Between the lower and top shells of a palm-sized folding quadcopter lies a part that closes the battery bay, carries the flight board and holds the upper ends of the arm pivots. From the craft's centre on the floor, it rests on the lower shell at z 16 and takes the top shell at z 18. Pivot bosses of 3.5 mm stand at (±25.7, ±19.3) up to z 16.4, and 1.7 mm screws enter them from above. Each arm fills z 9.35 to 15.95. Two spring teeth on it, 94 degrees either side of its line, press toward the pivot on a 6 mm circle; the arm must click at 61 degrees from the long axis and again 117 degrees further. The 43 x 21 mm board has 1.6 mm holes at (±18.7, ±7.5) and its underside at z 17.6. Its power button is pressed from above at (-7.8, 0), and two hollow posts in the top shell come down on it at z 18.4, round the holes at (-18.7, ±7.5). Top-shell screws with heads 1.15 mm high enter from below at (26.3, ±6.2) and (-27, ±7.5), the rear pair over a pack that reaches z 15.8. The pack slides in from the tail, where its 9.8 mm wide tab rises through the frame between x -37.4 and -33.6. Two nose lamps lie at (31.8, ±3); their flanges, 3.8 mm across and 1 mm thick, reach z 16.35. Motor leads rise at (±17.7, ±13.3). Yearly need: 200,000.

One ABS moulding joins everything that must line up: a 1 mm plate with a 1.3 mm rim, four lugs, and the board's seats.

A 6 mm sleeve hangs from each lug round the pivot boss. It has two pairs of V-notches, 117 degrees apart, for the arm's teeth. Their flanks slope at 50 degrees, so a knock lifts the teeth out instead of breaking them. At the notches 0.78 mm of wall remains over the 3.6 mm bore. The lug rests on the boss's end, so the screw clamps the lug and leaves the arm free.

Two screws hold the board's front. Two pins place its tail, and the top shell's posts hold it down there, which saves two screws. The shell screws' heads sit in pockets 1.3 mm deep, clear of the sliding pack. The notches for the motor leads open into the middle window, so the frame drops over leads with their plugs already on.

CAD program (build123d, mm):

```python
"""Frame."""

import math
from functools import cache
from build123d import *

DRAFT = 1.0
WALL = 1.0  # ABS mouldings
SMOOTH = "smooth"  # an outline runs through such a point without a corner
PIVOT_X, PIVOT_Y = 25.7, 19.3
ARM_ANGLE = 61
FOLD = 117  # toward the waist
CORNERS = {"front left": (1, 1), "front right": (1, -1), "rear left": (-1, 1), "rear right": (-1, -1)}
DECK = 16
RIM = 18
ARM_SEAM = 11.5
PIVOT_SCREW = (1.7, 6, 3.2, 1.4, 1.35, 1.9)
SMALL_SCREW = (1.4, 4, 2.7, 1.15, 1.1, 1.6)
SMALL_PILOT, SMALL_CLEAR = SMALL_SCREW[4:]
BUTTON_X = -7.8
NOTCH_X = -33.3
NOTCH_HALF = 5.15
SHELL_SCREWS = [(x, s * y) for x, y in ((26.3, 6.2), (-27, 7.5)) for s in (1, -1)]
SHELL_SCREW_SEAT, SHELL_BOSS_FOOT, BOSS_R = 17.3, 18.2, 1.5
FRAME = [(-37.4, 0, SMOOTH), (-37.2, 6.5, SMOOTH), (-36.7, 10.4), (-35.9, 12.1, SMOOTH), (-34, 13.1), (-25, 14.4, SMOOTH), (-16.3, 15.2),
         (-12.5, 14.7, SMOOTH), (-8.6, 13.4), (-2, 13.1, SMOOTH), (5.2, 13.2), (8.7, 15.3), (30.4, 14.8), (36.8, 10.5), (37.3, 5.5, SMOOTH),
         (37.5, 0, SMOOTH)]
FRAME_RIM, CUP_R, HEAD_POCKET_R, BOARD_POST_R = 1.3, 2.45, 1.55, 1.6
FRAME_WINDOWS = [(0, 33, 18.6), (0, 46, 10), (-26, 10, 7), (24.5, 10, 7)]  # middle, length, width
LUG = [(-10.2, -6.7), (4, -6.7), (5, 0.6), (4.1, 2.4), (2, 4.3, SMOOTH), (-0.8, 4.75), (-3.9, 3.75)]
LUG_PAD = [(-4.2, -5.6), (1.3, -5.6), (2.1, -0.3), (0.6, 2.05, SMOOTH), (-1.9, 1)]
LUG_TOP, LUG_BEVEL, PAD_TOP = 17.4, (0.9, 0.8), 17.8  # bevel: across, down
PIVOT_D, PIVOT_PLAY, PIVOT_SPIGOT = 3.5, 0.1, 0.4
LEAD_NOTCH = [(13.5, 9), (16.3, 9), (19.4, 11), (19.4, 13.8), (16.6, 13.8), (15.7, 12.8), (13.5, 12.8)]
LAMP_X = 31.8
LAMP_Y = 3
SLEEVE_R = 3
CLICK_ANGLE, CLICK_R, CLICK_FLANK = 94, 0.35, 50  # a tooth's place and its nose; the slope of a notch's flanks
CLICK_LIFT, PRELOAD = 0.28, 0.12  # how far a tooth climbs out of its notch, and how far it stays pressed in it
BOARD_THICK = 0.8
BOARD_Z = 17.6
BOARD_TOP = BOARD_Z + BOARD_THICK
BOARD_SCREWS = [(18.7, 7.5), (18.7, -7.5)]
BOARD_PINS = [(-x, y) for x, y in BOARD_SCREWS]
PIN_D = 1.4


def lean(height, degrees=DRAFT):
    return abs(height) * math.tan(math.radians(degrees))


def both_sides(half):
    return [*half, *((p[0], -p[1], *p[2:]) for p in reversed(half) if p[1])]


def rectangle(x0, x1, y0, y1):
    return [(x0, y0), (x1, y0), (x1, y1), (x0, y1)]


def outline(points, inset, z):
    """A closed outline at height z, drawn in by inset: lines between corners, curves through the smooth points."""
    first = next(k for k, p in enumerate(points) if len(p) == 2)
    points = points[first:] + points[:first]
    flat = [Vector(p[0], p[1], z) for p in points]
    sides = [(b - a).normalized() for a, b in zip(flat, flat[1:] + flat[:1])]
    inward = Vector(0, 0, math.copysign(1, sum(a.cross(b).Z for a, b in zip(flat, flat[1:] + flat[:1]))))
    moved = [p + inward.cross(a + b) * (inset / (1 + a.dot(b))) for p, a, b in zip(flat, sides[-1:] + sides, sides)]
    corners, edges = [k for k, p in enumerate(points) if len(p) == 2] + [len(points)], []
    for a, b in zip(corners, corners[1:]):
        run = (moved + moved[:1])[a:b + 1]
        edges.append(Edge.make_line(*run) if len(run) == 2 else Edge.make_three_point_arc(*run) if len(run) == 3 else Edge.make_spline(run))
    return Wire(edges)


def prism(points, z0, z1, draft=DRAFT, inset=0.0):
    """The outline from z0 to z1, narrowing toward z1 by the draft."""
    foot, head = Face(outline(points, inset, z0)), Face(outline(points, inset + lean(z1 - z0, draft), z1))
    with BuildPart() as feature:
        if draft:
            loft([foot, head], ruled=True)
        else:
            extrude(foot, z1 - z0, dir=(0, 0, 1))
    return feature.solid()


def post(x, y, radius, z0, z1, draft=DRAFT):
    """A round boss, pin or hole from z0 to z1, narrowing toward z1."""
    base = Plane((x, y, z0), x_dir=(1, 0, 0), z_dir=(0, 0, z1 - z0))
    if not draft:
        return Solid.make_cylinder(radius, abs(z1 - z0), base)
    return Solid.make_cone(radius, radius - lean(z1 - z0, draft), abs(z1 - z0), base)


def lead_in(x, y, radius, z, way, size=0.25):
    """The chamfer at the mouth of a hole that runs from z up (way 1) or down (-1)."""
    return post(x, y, radius + size, z, z + way * (size + 0.1), 45)


def ring(profile, x=0.0):
    """A profile of (radius, height) revolved about the upright axis at x."""
    with BuildPart() as feature:
        with BuildSketch(Plane.XZ):
            Polygon(*((x + r, z) for r, z in profile), align=None)
        revolve(axis=Axis((x, 0, 0), (0, 0, 1)))
    return feature.solid()


def left_and_right(*solids):
    return [s for one in solids for s in (one, one.mirror(Plane.XZ))]


def at_lugs(*solids):
    """What is drawn about the front left pivot, at all four."""
    front = left_and_right(*(s.translate((PIVOT_X, PIVOT_Y, 0)) for s in solids))
    return front + [s.mirror(Plane.YZ) for s in front]


def detent_sleeve():
    """Hangs from an upper lug, round the pivot boss. Its four notches take the arm's two teeth, open and folded."""
    slope, foot = math.tan(math.radians(CLICK_FLANK)), ARM_SEAM + 0.4
    seat = SLEEVE_R - CLICK_LIFT
    apex = seat + CLICK_R - CLICK_R * math.hypot(1, slope)
    notch = both_sides([(r, (r - apex) / slope) for r in (seat - PRELOAD - 0.02, SLEEVE_R + 0.2)])
    with BuildPart() as sleeve:
        add(ring([(0, ARM_SEAM), (SLEEVE_R - 0.42, ARM_SEAM), (SLEEVE_R - 0.02, foot), (SLEEVE_R + 0.02, DECK), (0, DECK)]))
        for fold in (0, FOLD):
            add([prism(notch, ARM_SEAM, DECK, 0).rotate(Axis.Z, ARM_ANGLE + fold + s * CLICK_ANGLE) for s in (1, -1)], mode=Mode.SUBTRACT)
    return sleeve.solid()


@cache
def make_frame():
    plan, plate_top = both_sides(FRAME), DECK + WALL
    bevel_foot = LUG_TOP - LUG_BEVEL[1]
    with BuildPart() as frame:
        add(prism(plan, DECK, RIM, 2))
        add(at_lugs(prism(LUG, DECK, bevel_foot, 0), prism(LUG, bevel_foot, LUG_TOP, math.degrees(math.atan2(*LUG_BEVEL))),
                    prism(LUG_PAD, LUG_TOP, PAD_TOP, 30, -0.2)))
        add(prism(plan, plate_top, RIM + 1, -2, FRAME_RIM), mode=Mode.SUBTRACT)
        add(at_lugs(detent_sleeve()))
        # Windows for the board's underside and the lamp leads, and notches for the motor leads: no plug has to be threaded
        with BuildSketch(Plane.XY.offset(DECK)):
            for x, length, width in FRAME_WINDOWS:
                with Locations((x, 0)):
                    RectangleRounded(length, width, 1)
            add([Face(outline([(i * x, j * y) for x, y in LEAD_NOTCH[::i * j]], 0, 0)) for i, j in CORNERS.values()])
            with Locations((LAMP_X + 0.5, LAMP_Y), (LAMP_X + 0.5, -LAMP_Y)):
                Rectangle(1.2, 2.8)  # takes the lamp's flange
        extrude(amount=RIM - DECK, mode=Mode.SUBTRACT)
        add(prism(rectangle(-40, NOTCH_X, -NOTCH_HALF, NOTCH_HALF), DECK, RIM, 0), mode=Mode.SUBTRACT)
        # Seats of the board
        add([post(x, y, BOARD_POST_R, DECK, BOARD_Z) for x, y in BOARD_SCREWS + BOARD_PINS])
        add([post(x, y, BOSS_R, DECK, BOARD_TOP - SMALL_SCREW[1] - 0.2) for x, y in BOARD_SCREWS])
        for x, y in BOARD_PINS:
            add([post(x, y, PIN_D / 2, BOARD_Z, BOARD_TOP + 0.6, 0), post(x, y, PIN_D / 2, BOARD_TOP + 0.6, BOARD_TOP + 0.9, 35)])
        add(left_and_right(prism(rectangle(BUTTON_X - WALL / 2, BUTTON_X + WALL / 2, 9.6, 12.6), plate_top, BOARD_Z, 0)))
        for x, y in BOARD_SCREWS:
            add([post(x, y, SMALL_PILOT / 2, BOARD_Z, 13, 0), lead_in(x, y, SMALL_PILOT / 2, BOARD_Z, -1)], mode=Mode.SUBTRACT)
        # Cups for the top shell's bosses, with the screw heads sunk clear of the pack
        add([post(x, y, CUP_R, plate_top, SHELL_BOSS_FOOT + 0.5) for x, y in SHELL_SCREWS])
        for x, y in SHELL_SCREWS:
            add([post(x, y, HEAD_POCKET_R, DECK, SHELL_SCREW_SEAT), post(x, y, SMALL_CLEAR / 2, DECK, 20, 0),
                 post(x, y, BOSS_R + 0.1, SHELL_BOSS_FOOT, 20, -20)], mode=Mode.SUBTRACT)
        bore = (PIVOT_D + PIVOT_PLAY) / 2
        add(at_lugs(post(0, 0, PIVOT_SCREW[5] / 2, DECK, 20, 0), post(0, 0, bore, ARM_SEAM, DECK + PIVOT_SPIGOT, 0.6), lead_in(0, 0, bore, ARM_SEAM, 1, 0.2)),
            mode=Mode.SUBTRACT)
    return frame.part


result = make_frame()
```
